This pinion drives the carriage of a linear robot along a fixed rack, in three-shift work with frequent reversals.

Distances are from the gearbox's face, along its shaft.

- Rack: module 2, 20° pressure angle, straight teeth, hardened, lying from 22 to 42 mm. A wick oils it.
- Shaft: 14 mm in diameter, ending at 35 mm, with a 17 mm collar up to 5 mm. It has a 5 × 5 key, 25 mm long, and an M5 thread in its end.
- The carriage plate surrounds the shaft up to 12 mm, with a 40 mm hole.
- A washer of 20 × 1.5 mm and an M5 button screw hold the pinion.
- The shaft gives 34 N·m at peak and turns at up to 1,200 rpm. The carriage needs at least 1,100 N at peak, and 3.3 m/s.
- The gearbox's position across the rack can still be set to suit the pinion.

Quantity: 400 a year.

Speed and thrust fix the diameter. At 1,200 rpm, 3.3 m/s needs a pitch diameter of at least 52.5 mm; 1,100 N from 34 N·m allows at most 62 mm. Thirty teeth of module 2 make 60 mm.

The rack begins 17 mm beyond the shaft's collar and ends 7 mm beyond the shaft. A 24 mm hub, 17 mm long, therefore stands on the shaft's collar and passes the plate's hole, and 19 mm of teeth follow, from 22 to 41 mm. That is 6 mm past the shaft's end. A recess of 21 mm, 5.5 mm deep, takes washer and screw head inside the teeth. Its floor is 0.5 mm beyond the shaft's end, so the screw clamps the pinion and not the shaft.

The key carries 34 / 0.007 = 4.9 kN on about 2 × 25 mm, some 97 MPa.

The blank is turned, the keyway broached and the teeth hobbed, thinned by 0.1 mm for backlash. Case-hardened 16MnCr5 gives hard flanks on a tough core for the reversals. The bore is ground afterwards, because hardening moves it.

The model, in CadQuery:

```python
"""Z pinion. z = 0 is the outer face of its teeth, 41 mm from the gearbox's face; z runs toward the gearbox."""

import math
import cadquery as cq

LEAD_IN = 0.5
SHAFT_D = 14
KEY_W, KEYWAY_TOP, KEYWAY_R = 5, 9.3, 0.5
HUB_D, HUB_L, HUB_R, PINION_L = 24, 17, 1, 36
RECESS_D, RECESS_DEPTH, RECESS_R = 21, 5.5, 0.5
BACKLASH = 0.1
PINION = {"Z": (2, 30), "X": (1.5, 27), "Y": (1.5, 30)}  # module, teeth


def gear_outline(module, teeth):
    """Involute teeth, 20 degrees, with one tooth on +x."""
    pressure, pitch_r = math.radians(20), module * teeth / 2
    base, tip, root = pitch_r * math.cos(pressure), pitch_r + module, pitch_r - 1.25 * module
    involute = lambda angle: math.tan(angle) - angle
    half = lambda r: (math.pi * module / 2 - BACKLASH) / (2 * pitch_r) + involute(pressure) - involute(math.acos(base / r))
    foot, fillet_w = root + 0.3 * module, 0.25 * module / root
    start = max(base, foot + 0.1 * module)
    gap = half(start) + fillet_w
    outline = cq.Workplane("XY").moveTo(root * math.cos(gap), -root * math.sin(gap))
    for k in range(teeth):
        turn = 2 * math.pi * k / teeth
        spot = lambda r, angle: (r * math.cos(angle + turn), r * math.sin(angle + turn))
        outline = (
            outline.lineTo(*spot(foot, -half(start)))
            .lineTo(*spot(start, -half(start)))
            .threePointArc(spot(pitch_r, -half(pitch_r)), spot(tip, -half(tip)))
            .threePointArc(spot(tip, 0), spot(tip, half(tip)))
            .threePointArc(spot(pitch_r, half(pitch_r)), spot(start, half(start)))
            .lineTo(*spot(foot, half(start)))
            .lineTo(*spot(root, gap))
        )
        if k < teeth - 1:
            outline = outline.lineTo(*spot(root, 2 * math.pi / teeth - gap))
    return outline.close()


axis = "Z"
TEETH_L = PINION_L - HUB_L

hub = (
    cq.Workplane("XY", origin=(0, 0, TEETH_L))
    .circle(HUB_D / 2)
    .extrude(HUB_L)
    .faces(">Z")
    .edges()
    .chamfer(LEAD_IN)
)

# shaft bore and recess, each with its lead-in
bore = (
    cq.Workplane("XZ")
    .moveTo(0, 0)
    .lineTo(RECESS_D / 2 + LEAD_IN, 0)
    .lineTo(RECESS_D / 2, LEAD_IN)
    .lineTo(RECESS_D / 2, RECESS_DEPTH - RECESS_R)
    .tangentArcPoint((-RECESS_R, RECESS_R))
    .lineTo(SHAFT_D / 2, RECESS_DEPTH)
    .lineTo(SHAFT_D / 2, PINION_L - LEAD_IN)
    .lineTo(SHAFT_D / 2 + LEAD_IN, PINION_L)
    .lineTo(0, PINION_L)
    .close()
    .revolve(360, (0, 0, 0), (0, 1, 0))
)

# for a DIN 6885 key, 5 x 5
keyway = (
    cq.Workplane("XY")
    .box(KEYWAY_TOP, KEY_W, PINION_L, centered=(False, True, False))
    .edges("|Z and >X")
    .fillet(KEYWAY_R)
)

result = (
    gear_outline(*PINION[axis])
    .extrude(TEETH_L)
    .union(hub)
    .edges(
        cq.selectors.BoxSelector(
            (-HUB_D / 2 - 1, -HUB_D / 2 - 1, TEETH_L - 0.1),
            (HUB_D / 2 + 1, HUB_D / 2 + 1, TEETH_L + 0.1),
            boundingbox=True,
        )
    )
    .fillet(HUB_R)
    .cut(bore)
    .cut(keyway)
)
```
